- Outboard half of a two-part wheel for a 90 mm wide tubed tyre with a six-inch bead, 152 mm across its seat.
- Datum: the plane where the halves meet, on the wheel's axis. The bead lies from about 18 to 38 mm outboard.
- Hub: centring spigot 69.7 mm across; six M6 wheel bolts on an 88 mm circle.
- Midway between the bolts, six M4 self-clinching studs keep the halves together when the wheel is off; they are pressed into this half from its outboard face, with their heads flush.
- Valve: a stem for a 10 mm hole, 65.5 mm from the axis, in line with one stud.
- The inflated tube pushes the halves apart with 5 kN. The wheel carries 270 N, double in a drop.
- Sand, indoors. Eight a year.

This is a round, thin-walled dish, and spinning makes that from a flat blank on one simple mandrel; turning it from solid would waste most of a thick disc.

The sheet is 3 mm 5052, soft enough to form. From a flat disc with a 70 mm bore, the wall steps outboard to a shelf about 18 mm from the joint, then forms the 152 mm bead seat and a lip about 174 mm across. It ends 41 mm out, inside the tyre's half width. The shelf is wide enough for the 10 mm valve hole.

Bolt holes are 6.6 mm. The six stud holes are 4 mm, the size for M4 clinch studs, which share the tube's 5 kN at about 830 N each when the bolts are out. Their heads bear that, not the fit in the hole: set from the outboard face, they are pulled into the sheet and not out of it. All holes are drilled in a jig after spinning, so they aren't drawn out of place.

The part in FreeCAD (millimetres):

```python
"""Outer rim."""

import math
import FreeCAD as App
import Part
from FreeCAD import Vector

CLEAR = {2.5: 2.9, 3: 3.4, 4: 4.5, 5: 5.5, 6: 6.6, 8: 9}


def circle_of(d, count, start=0):
    return [(d / 2 * math.cos(math.radians(start + 360 * k / count)), d / 2 * math.sin(math.radians(start + 360 * k / count))) for k in range(count)]


RIM_T, RIM_R, RIM_BORE, RIM_CIRCLE = 3, 4, 70, 88
RIM_BOLTS = circle_of(RIM_CIRCLE, 6)
RIM_LINE = [(RIM_BORE / 2, 1.5), (56, 1.5), (57.5, 17), (74.5, 18), (74.5, 37), (86.8, 39.5)]  # middle of the sheet; six-inch bead seat
RIM_STUDS = circle_of(RIM_CIRCLE, 6, 30)
VALVE_AT = circle_of(131, 1, 270)[0]
VALVE_HOLE = 10
TYRE_W = 90


def holes(top, spots, d, depth):
    return [Part.makeCylinder(d / 2, depth, Vector(x, y, top - depth)) for x, y in spots]


def rim_section():
    points = [Vector(r, 0, z) for r, z in RIM_LINE]
    ways = [(b - a).normalize() for a, b in zip(points, points[1:])]
    normals = [Vector(-w.z, 0, w.x) for w in ways]

    def side(offset):
        """One surface of the sheet, with its bends."""
        edges = []
        start = points[0] + normals[0] * offset
        for k in range(1, len(points) - 1):
            n1, n2 = normals[k - 1], normals[k]
            bend = math.copysign(RIM_R, ways[k].dot(n1))
            reach = RIM_R * math.tan(ways[k - 1].getAngle(ways[k]) / 2)
            centre = points[k] - ways[k - 1] * reach + n1 * bend
            halfway = (n1 + n2).normalize()
            a, b, c = [centre + n * (offset - bend) for n in (n1, halfway, n2)]
            edges.append(Part.LineSegment(start, a).toShape())
            edges.append(Part.Arc(a, b, c).toShape())
            start = c
        edges.append(Part.LineSegment(start, points[-1] + normals[-1] * offset).toShape())
        return edges

    def end(point, normal):
        return Part.LineSegment(point + normal * (RIM_T / 2), point - normal * (RIM_T / 2)).toShape()

    outline = side(RIM_T / 2) + [end(points[-1], normals[-1])]
    outline += side(-RIM_T / 2)[::-1] + [end(points[0], normals[0])]
    return Part.Face(Part.Wire(outline))


outer = True

part = rim_section().revolve(Vector(0, 0, 0), Vector(0, 0, 1), 360)
cutters = holes(RIM_T, RIM_BOLTS, CLEAR[6], RIM_T)
cutters += holes(RIM_T, RIM_STUDS, 4 if outer else CLEAR[4], RIM_T)
if outer:
    cutters += holes(TYRE_W / 2, [VALVE_AT], VALVE_HOLE, TYRE_W / 2)

result = part.cut(cutters)
Part.show(result)
```
